A robot's forearm has two side plates, and this is the one on the idle side. Measured from the nod axis, forward and up, it mates with a pivot (17 mm spigot, 36 mm flange, three M4 screws in 4.5 mm holes on a 26 mm circle) that must be free to centre itself by 0.3 mm before it is tightened. It also meets a cross bar with an M4 countersunk screw at (85, 4) and a wrist plate against its front end at 134, with M3 screws 9 and 43 up and a 3 mm dowel 26 up.

Two 6 x 12 mm hardened stop pins sit 22 mm from the axis, front and back, and take 470 N each about 3.2 mm inward of the inner face. The fixed pedestal is 1 mm inside that face. Its stop pockets reach 27.5 mm from the axis and must stay covered. Ten a year.

The stop pins settle the thickness. With 470 N acting 3.2 mm outside a 6 mm seat, the pressure peaks near 95 MPa (13 direct, 82 from tilting), which 6061-T6 carries. So the plate is 6 mm thick, and the pins are pressed into 5.98 mm holes.

The rear end is round, 32 mm in radius, and covers the 27.5 mm pockets at every angle. The pivot's hole is 17.6 mm, which leaves 0.3 mm all round the spigot. Its three M4 threads go straight through the plate. The 4.5 mm holes in the pivot's flange let it shift only 0.25 mm about its M4 screws, 0.05 mm too little, so the pivot's designer is asked to open them to 4.8 mm. That allows 0.4 mm, and the pivot can then use the full 0.3 mm round its spigot.

The front end is a flat edge 52 mm high, tapped M3 twice, with a press seat for the dowel between. The upper edge dips to 26 mm high from about 56 to 68 mm ahead of the axis. Outline and bore are milled from plate with the outer face up; the screw and dowel holes follow in a jig.

The part in FreeCAD (millimetres):

```python
"""Far arm plate. X runs forward and Y up from the nod axis; the outer face is at Z = 0, the inner face at Z = 6."""

import math

import FreeCAD as App
import Part
from FreeCAD import Vector

PITCH_OF = {1.6: 0.35, 2: 0.4, 2.5: 0.45, 3: 0.5, 4: 0.7, 5: 0.8}
CLEAR = {1.6: 1.8, 2: 2.2, 2.5: 2.9, 3: 3.4, 4: 4.5}
SUNK_HEAD = 2.24  # ISO 10642 head, in diameters
LEAD_IN = 0.3
TIGHT = 0.02
PLATE = 6
DOWEL_D, DOWEL_L, DOWEL_IN = 3, 8, 3
TAP_DEPTH = {2.5: 6, 3: 9, 4: 11}
SWING_Y = 26
SWING_Z = 144
FHA8_SEAT = 10
ARM_R = 32
ARM_END, WRIST_H, WRIST_ROWS = SWING_Z - FHA8_SEAT, 52, 17
ARM_TOP = [(92, WRIST_H, 8), (72, 26, 8), (54, 26, 8), (42, 33, 4)]  # dips for cables that cross the opposite plate, which has the same outline
PIVOT_SPIGOT = 17
PIVOT_SCREWS = 26
PIVOT_FLOAT = 0.3  # all round the spigot: the pivot centres itself in its bearing, and its screws are tightened last
STOP_R = 22
STOP_PIN = (6, 12)
BAR_AT = (85, 4)
DOWN = Vector(0, 0, -1)
UP = Vector(0, 0, 1)
TO_LEFT = Vector(-1, 0, 0)


# A place is a hole's mouth and the direction in which it is drilled.
def on_top(points, z):
    return [(Vector(x, y, z), DOWN) for x, y in points]


def on_bottom(points, z):
    return [(Vector(x, y, z), UP) for x, y in points]


def on_circle(d, count, start=0):
    angles = [math.radians(start + 360 * k / count) for k in range(count)]
    return [(d / 2 * math.cos(a), d / 2 * math.sin(a)) for a in angles]


ARM_END_TAPS = [(Vector(ARM_END, SWING_Y + t * WRIST_ROWS, PLATE / 2), TO_LEFT) for t in (-1, 1)]
ARM_END_DOWEL = (Vector(ARM_END, SWING_Y, PLATE / 2), TO_LEFT)
PIVOT_HOLES = on_circle(PIVOT_SCREWS, 3)
STOP_PINS = on_circle(2 * STOP_R, 2)


def drill(part, places, d, depth, mouth=0):
    """Holes, with a 90 degree countersink or lead-in that is mouth across."""
    for point, direction in places:
        part = part.cut(Part.makeCylinder(d / 2, depth, point, direction))
        if mouth:
            part = part.cut(Part.makeCone(mouth / 2, d / 2, (mouth - d) / 2, point, direction))
    return part


def core_depth(d, depth):
    return depth + 3 * PITCH_OF[d]


def tap(part, places, d, depth):
    """Blind threads, each with its tap drill's hole below it."""
    part = drill(part, places, d, depth)
    return drill(part, places, d - PITCH_OF[d], core_depth(d, depth))


def countersink(part, places, d, depth):
    return drill(part, places, CLEAR[d], depth, SUNK_HEAD * d)


def dowel_seats(part, places):
    return drill(part, places, DOWEL_D - TIGHT, DOWEL_L - DOWEL_IN + 1)


def arm_plate():
    """The slanted arm plate: round about the nod axis, with a flat upright edge at its front."""
    def touch(x, y, side):
        a = math.atan2(y, x) + side * math.acos(ARM_R / math.hypot(x, y))
        return Vector(ARM_R * math.cos(a), ARM_R * math.sin(a), 0)

    upper, lower = touch(*ARM_TOP[-1][:2], 1), touch(ARM_END, 0, -1)
    corners = [Vector(x, y, 0) for x, y, r in ARM_TOP]
    line = Part.makePolygon([lower, Vector(ARM_END, 0, 0), Vector(ARM_END, WRIST_H, 0), *corners, upper])
    arc = Part.Arc(upper, Vector(-ARM_R, 0, 0), lower).toShape()
    plate = Part.Face(Part.Wire(line.Edges + [arc])).extrude(Vector(0, 0, PLATE))
    for x, y, r in ARM_TOP:
        middle = Vector(x, y, PLATE / 2)
        plate = plate.makeFillet(r, [e for e in plate.Edges if e.CenterOfMass.distanceToPoint(middle) < 1e-3])
    return plate


part = arm_plate()
part = drill(part, on_bottom([(0, 0)], 0), PIVOT_SPIGOT + 2 * PIVOT_FLOAT, PLATE, PIVOT_SPIGOT + 2 * (PIVOT_FLOAT + LEAD_IN))
part = countersink(part, on_bottom([BAR_AT], 0), 4, PLATE)
part = drill(part, on_top(PIVOT_HOLES, PLATE), 4, PLATE)
part = drill(part, on_bottom(STOP_PINS, 0), STOP_PIN[0] - TIGHT, PLATE, STOP_PIN[0] + 2 * LEAD_IN)
part = tap(part, ARM_END_TAPS, 3, TAP_DEPTH[3])
part = dowel_seats(part, [ARM_END_DOWEL])

result = part
Part.show(result)
```
